One of a mirrored pair that keeps a fuse holder's cap from swaying in the wind, and shares a little of its current.
- Datum: the axis of the seated cap, 30 mm across.
- Mount: a vertical copper face 56 mm inboard, with one M4 screw 6.5 mm to this jaw's side of the centre line. The screw also clamps a stop plate over the jaw, reaching 12 mm from the centre line.
- A separate spring presses on the jaw's outside, level with the cap's axis.
- The cap arrives from outboard, up to 7 mm off centre, and must be held once seated.
- When the fuse blows, the cap sinks 38 mm and must then be free. Its top edge starts 28 mm above the screw.
- The outboard tip takes the last arc, on a copper rivet with a 5 mm shank.
- 4,800 a year, outdoors.

The jaw has to flex at every closing and still conduct, which suits phosphor bronze strip. It is 0.8 mm thick, laser-cut and formed on a multi-slide.

The root lies on the copper face under its screw, then turns outward 15 mm from the centre line, clear of the stop plate. The blade is bent into a shallow vee round the cap. Beyond the cap it closes to a throat about 24 mm wide between the pair, so the cap pushes each jaw out by nearly 3 mm. As a 68 mm cantilever, the strip sees about 85 MPa from that. From the throat it flares at 34 degrees for 36 mm, which gathers in a cap that arrives off centre.

The blade is 12 mm wide, so its lower edge is 34 mm below the cap's top edge, and a drop of 38 mm clears it. Only the tip widens, to a 20 mm disc for the arcing rivet.

The model, in CadQuery:

```python
"""Side jaw.

The origin is on the copper face, on the centre line and level with the screw.
x points outboard, z to this jaw's side, and y is vertical; the seated cap's axis is at x = 56.2.
"""

from math import cos, radians, sin, tan
import cadquery as cq

CLEAR = {4: 4.5, 6: 6.6, 8: 9}  # ISO 273, medium
RIVET_PLAY = 0.2
TUBE_X = 303
CAP_D = 30
LEG_X = 242
STRAP_T, STRAP_W = 4, 30
JAW_T = 0.8
JAW_W = 12
JAW_R = 2
JAW_VEE = 15
JAW_FLARE = 34
JAW_SCREW_Y = 6.5
JAW_RIVET = 5
JAW_TIP_D = 20  # the blade is narrower behind its spring, so that the cap drops clear of it
BACK_T = 0.8
BITE = 0.2
JAW_X = LEG_X + BACK_T + STRAP_T


def ray(length, angle):
    return cq.Vector(length * cos(radians(angle)), length * sin(radians(angle)))


VEE = cq.Vector(TUBE_X - JAW_X, (CAP_D / 2 + JAW_T / 2 - BITE) / cos(radians(JAW_VEE)))
THROAT = VEE + ray(13, -JAW_VEE)
JAW_EYE = THROAT + ray(36, JAW_FLARE)
JAW_PATH = [(JAW_T / 2, 0.1), (JAW_T / 2, STRAP_W / 2), (16, STRAP_W / 2), VEE - ray(29, JAW_VEE), VEE, THROAT, JAW_EYE]


def strip(path, thick, width, radii, plane="XZ"):
    """Sheet bent along a centre line, with one inside radius for each corner."""
    points = [cq.Vector(p) for p in path]
    legs = [(b - a).normalized() for a, b in zip(points, points[1:])]

    # ends of the straight legs, each with its direction
    stops = [(points[0], legs[0])]
    for corner, u, v, r in zip(points[1:], legs, legs[1:], radii):
        setback = (r + thick / 2) * tan(u.getAngle(v) / 2)
        stops += [(corner - u * setback, u), (corner + v * setback, v)]
    stops.append((points[-1], legs[-1]))

    left = [p + cq.Vector(-d.y, d.x) * (thick / 2) for p, d in stops]
    right = [p - cq.Vector(-d.y, d.x) * (thick / 2) for p, d in reversed(stops)]

    sheet = cq.Workplane(plane).moveTo(right[-1].x, right[-1].y)
    for side in (left, right):
        sheet = sheet.lineTo(side[0].x, side[0].y).lineTo(side[1].x, side[1].y)
        for bend_end, leg_end in zip(side[2::2], side[3::2]):
            sheet = sheet.tangentArcPoint((bend_end.x, bend_end.y), relative=False)
            sheet = sheet.lineTo(leg_end.x, leg_end.y)
    return sheet.close().extrude(width / 2, both=True)


JAW_TIP = cq.Plane(
    origin=(JAW_EYE.x, 0, JAW_EYE.y),
    xDir=(cos(radians(JAW_FLARE)), 0, sin(radians(JAW_FLARE))),
    normal=(-sin(radians(JAW_FLARE)), 0, cos(radians(JAW_FLARE))),
)

tip = cq.Workplane(JAW_TIP).circle(JAW_TIP_D / 2).extrude(JAW_T / 2, both=True)
rivet_hole = cq.Workplane(JAW_TIP).circle((JAW_RIVET + RIVET_PLAY) / 2).extrude(JAW_T, both=True)
screw_hole = cq.Workplane("YZ").center(0, JAW_SCREW_Y).circle(CLEAR[4] / 2).extrude(JAW_T, both=True)

jaw = (
    strip(JAW_PATH, JAW_T, JAW_W, [JAW_R] * 5)
    .union(tip)
    .cut(rivet_hole)
    .cut(screw_hole)
)

result = jaw
```
